- Job: outer cover of a tracked pool cleaner's running gear. It also carries one end of the track pulley and locks the rollers in.
- 40,000 a year; the same piece must fit both sides, whose interfaces repeat at a half turn.
- Datum: floor under the robot's middle; x along travel, y outward, z up, in mm.
- Posts for 4.2 mm screws: x ±66, z 122, ending at y 194; x ±130, z 49, ending at y 199.
- Pulley bearing: bore 15, y 192 to 201, at x 0, z 138. Up to 110 N across it.
- Guide wheels: 53 across, on the posts at x ±66, reaching y 193.7; this cover keeps them on. The track, y 167 to 187, runs over the pulley up to z 174.
- Roller caps: 18 across, ending at y 203.5, at x ±168, z 44. Their seats end at y 201 and are open outward and down.
- Tongues: 10 x 2.1, reaching y 202, at x ±35.5 and ±106, z 23.
- Rubber stems of 3.5 at x ±189, z 28 and 36.
- Foam rings reach x ±212 and must touch walls first. A handle swings above z 190.
- Pool water, sun, knocks.

Sun and knocks on a visible cover point to ASA, and 40,000 a year to one injection mould. The shape is symmetrical fore and aft, so a half turn fits it to the other side.

- The shell is 3 mm thick, a flat face at y 210 with a rounded bevel to y 194. It ends at x ±203, behind the foam rings, and at z 184, under the handle. A deeper hood covers the pulley and guide wheels.
- Four sunk bosses take the screws. Slots of 11 x 2.8 mm take the tongues at the foot.
- A hollow spigot carries the bearing on six crush ribs, 0.24 mm tight, which take up moulding tolerance. At its root it sees 110 x 4.5 / 225 = 2.2 MPa.
- Round sockets of 18.8 mm lap the roller caps by 1.9 mm, so they can't leave their open seats.
- Inner ribs are 1.6 mm thick, about half the wall, to limit sink marks on the face.

The part in CadQuery (millimetres):

```python
"""Side plate, drawn for the side where outward is -y: the brief's y 194 lies at y -194 here. Heights on SIDE count outward."""

import math
import cadquery as cq

DRAFT = 0.6  # degrees, on most moulded walls; the bearing's seat and the screws' clearance holes have none
LEAN = math.tan(math.radians(DRAFT))
WALL, SKIN_WALL = 2.5, 3  # floor under a screw's head; shell
CLEAR = {2.9: 3.2, 3.5: 3.9, 4.2: 4.6, 4: 4.3}
ROLLER_X, ROLLER_Z = 168, 44
CAP_D = 18
PULLEY_Z = 138
BEARING_Y = 192
GUIDE_X, GUIDE_Z = 66, 122
POST_Y = 194
SHELF_Z = 23
PLATE_Y, PLATE_RIM_Y, PLATE_BACK_Y, PLATE_CREASE_Z, PLATE_FOOT_Z = 210, 194, 166, 37, 15
PLATE_FACE = [(179, 0), (179, 55, 14), (88, 60, 48), (78, 133, 16), (0, 163, 6)]
PLATE_RIM = [(203, 0), (203, 72, 31), (108, 82, 26), (100, 151, 36), (0, 186, 30)]
LOW_SCREW, LOW_BOSS_Y = (130, 49), 199
SLOT_XS = (-106, -35.5, 35.5, 106)
FIN_STEMS, FIN_SEAT_Y = [(189, 28), (189, 36)], 198.5

SIDE = cq.Plane.named("XZ")
END = cq.Plane.named("YZ")


def contour(plane, height, corners, grow=0.0):
    """A closed outline through corners (x, y) or (x, y, radius), moved outward by grow."""
    points = [cq.Vector(c[0], c[1]) for c in corners]
    way = math.copysign(1, sum(points[k - 1].cross(p).z for k, p in enumerate(points)))
    runs = []
    for k, corner in enumerate(corners):
        a = (points[k] - points[k - 1]).normalized()
        b = (points[(k + 1) % len(points)] - points[k]).normalized()
        out = (cq.Vector(a.y, -a.x) + cq.Vector(b.y, -b.x)) * way
        tip = points[k] + out * (grow / (1 + a.dot(b)))
        if len(corner) == 2:
            runs.append([tip])
            continue
        turn = math.atan2(a.cross(b).z, a.dot(b)) * way
        radius = max(corner[2] + grow * math.copysign(1, turn), 0.3)
        reach = radius * math.tan(abs(turn) / 2)
        sag = math.copysign(radius / math.cos(turn / 2) - radius, turn)
        runs.append([tip - a * reach, tip - out.normalized() * sag, tip + b * reach])
    start = runs[0][0]
    outline = cq.Workplane(plane).workplane(offset=height).moveTo(start.x, start.y)
    for k, run in enumerate(runs):
        if k:
            outline = outline.lineTo(run[0].x, run[0].y)
        if len(run) == 3:
            outline = outline.threePointArc(run[1], run[2])
    return outline.close()


def both(half):
    """A symmetric outline from its right half."""
    return list(half) + [(-c[0], *c[1:]) for c in reversed(half) if c[0]]


def rect(w, h, r=0, at=(0, 0)):
    return [(at[0] + i * w / 2, at[1] + j * h / 2, *([r] if r else [])) for i, j in ((1, -1), (1, 1), (-1, 1), (-1, -1))]


def span(x0, x1, y0, y1, r=0):
    return rect(abs(x1 - x0), abs(y1 - y0), r, ((x0 + x1) / 2, (y0 + y1) / 2))


def stepped(corners, *levels):
    """An outline carried through levels (height above SIDE, grow)."""
    return cq.Workplane(obj=cq.Solid.makeLoft([contour(SIDE, h, corners, g).val() for h, g in levels], True))


def drafted(corners, h0, h1, grow=0.0):
    """An outline extruded from h0, narrowing toward h1 by the draft."""
    return stepped(corners, (h0, grow), (h1, grow - LEAN * abs(h1 - h0)))


def cone(at, d0, h0, d1, h1):
    base = SIDE.toWorldCoords((at[0], at[1], h0))
    way = SIDE.zDir * math.copysign(1, h1 - h0)
    if d0 == d1:
        return cq.Workplane(obj=cq.Solid.makeCylinder(d0 / 2, abs(h1 - h0), base, way))
    return cq.Workplane(obj=cq.Solid.makeCone(d0 / 2, d1 / 2, abs(h1 - h0), base, way))


def rod(at, d, h0, h1):
    return cone(at, d, h0, d, h1)


def peg(at, d, h0, h1):
    """A boss or a cored hole: d across at h0, narrowing toward h1 by the draft."""
    return cone(at, d, h0, d - 2 * LEAN * abs(h1 - h0), h1)


def polar(r, degrees):
    return r * math.cos(math.radians(degrees)), r * math.sin(math.radians(degrees))


def plate_body(wall=0.0):
    """The bell of a side plate, less wall: flat face, rounded bevel, and the bevel below the crease."""
    rows = [(0, PLATE_Y, 0.3, 1), (0.5, 205.5, 0.5, 0.85), (0.86, 200, 0.85, 0.5), (1, PLATE_RIM_Y, 1, 0)]
    sections = []
    for t, y, inset, sink in rows:
        half = [tuple(a + t * (b - a) for a, b in zip(face, rim)) for face, rim in zip(PLATE_FACE, PLATE_RIM)]
        sections.append(contour(SIDE, y - wall * sink, both(half), -wall * inset).val())
    crown = cq.Workplane(obj=cq.Solid.makeLoft(sections))
    drop = PLATE_CREASE_Z - PLATE_FOOT_Z
    bevel = [(-PLATE_Y - 10, PLATE_CREASE_Z + drop), (-PLATE_Y + 20, PLATE_CREASE_Z - 2 * drop), (-240, PLATE_CREASE_Z - 2 * drop)]
    return crown.cut(contour(END, -220, bevel, wall).extrude(440))


def plate_hood(wall=0.0):
    """The deep part of the rim, over the pulley and the guide wheels."""
    return stepped(both(PLATE_RIM), (PLATE_RIM_Y, -wall), (PLATE_BACK_Y, 0.4 - wall))


inside = plate_body(1.2)  # trims the sockets and seats within the skin

plate = plate_body().cut(plate_body(SKIN_WALL))
plate = plate.union(
    plate_hood()
    .cut(plate_hood(SKIN_WALL))
    .intersect(stepped(span(-150, 150, 97, 200), (PLATE_RIM_Y, 0), (PLATE_BACK_Y, -0.4)))
)
plate = plate.cut(
    stepped(both([(230, -10), (230, 23), (154, 23, 3), (146, PLATE_FOOT_Z, 3)]), (PLATE_RIM_Y - 1, 0), (PLATE_Y + 1, 0.25))
)

for way in (1, -1):
    # sunk screws
    for (x, z), foot in (((GUIDE_X, GUIDE_Z), POST_Y), (LOW_SCREW, LOW_BOSS_Y)):
        at = (way * x, z)
        plate = (
            plate.union(peg(at, 13.6, PLATE_Y - 1, foot))
            .cut(peg(at, 9, PLATE_Y, foot + WALL))
            .cut(cone(at, 11, PLATE_Y, 8.5, PLATE_Y - 1.2))
            .cut(rod(at, CLEAR[4.2], foot, foot + 3))
        )
    # socket that keeps a roller's cap in its open seat
    at = (way * ROLLER_X, ROLLER_Z)
    plate = plate.union(
        peg(at, CAP_D + 4.8, PLATE_Y - 1, 201.6).cut(peg(at, CAP_D + 0.8, 201.5, PLATE_Y)).intersect(inside)
    )
    # seats of the corner fin's stems
    plate = plate.union(
        drafted(rect(9, 16, 4, (way * FIN_STEMS[0][0], 32)), PLATE_Y, FIN_SEAT_Y, 0.1).intersect(inside)
    )
    for x, z in FIN_STEMS:
        plate = plate.cut(peg((way * x, z), 3.8, PLATE_Y, FIN_SEAT_Y - 1))

for x in SLOT_XS:
    plate = plate.cut(drafted(rect(11, 2.8, 0.8, (x, SHELF_Z)), 207, 198))

# spigot for the inner ring of the 6002 bearing, with six crush ribs that are 0.24 tight
hub = (0, PULLEY_Z)
plate = (
    plate.union(peg(hub, 18.6, PLATE_Y - 1, BEARING_Y + 9))
    .union(rod(hub, 14.86, BEARING_Y + 9, BEARING_Y + 1.5))
    .union(cone(hub, 14.86, BEARING_Y + 1.5, 14, BEARING_Y + 0.5))
)
for x, z in (polar(6.62, 30 + 60 * k) for k in range(6)):
    at = (x, PULLEY_Z + z)
    plate = plate.union(rod(at, 2, BEARING_Y + 9, BEARING_Y + 3)).union(cone(at, 2, BEARING_Y + 3, 1.2, BEARING_Y + 1.6))
plate = plate.cut(peg(hub, 11, BEARING_Y, PLATE_Y - SKIN_WALL))

# stiffening ribs
for w, h, at in ((236, 1.6, (0, 46)), (120, 1.6, (0, 100)), (1.6, 82, (0, 87))):
    plate = plate.union(drafted(rect(w, h, at=at), PLATE_Y - 2, 202.5))

result = plate
```
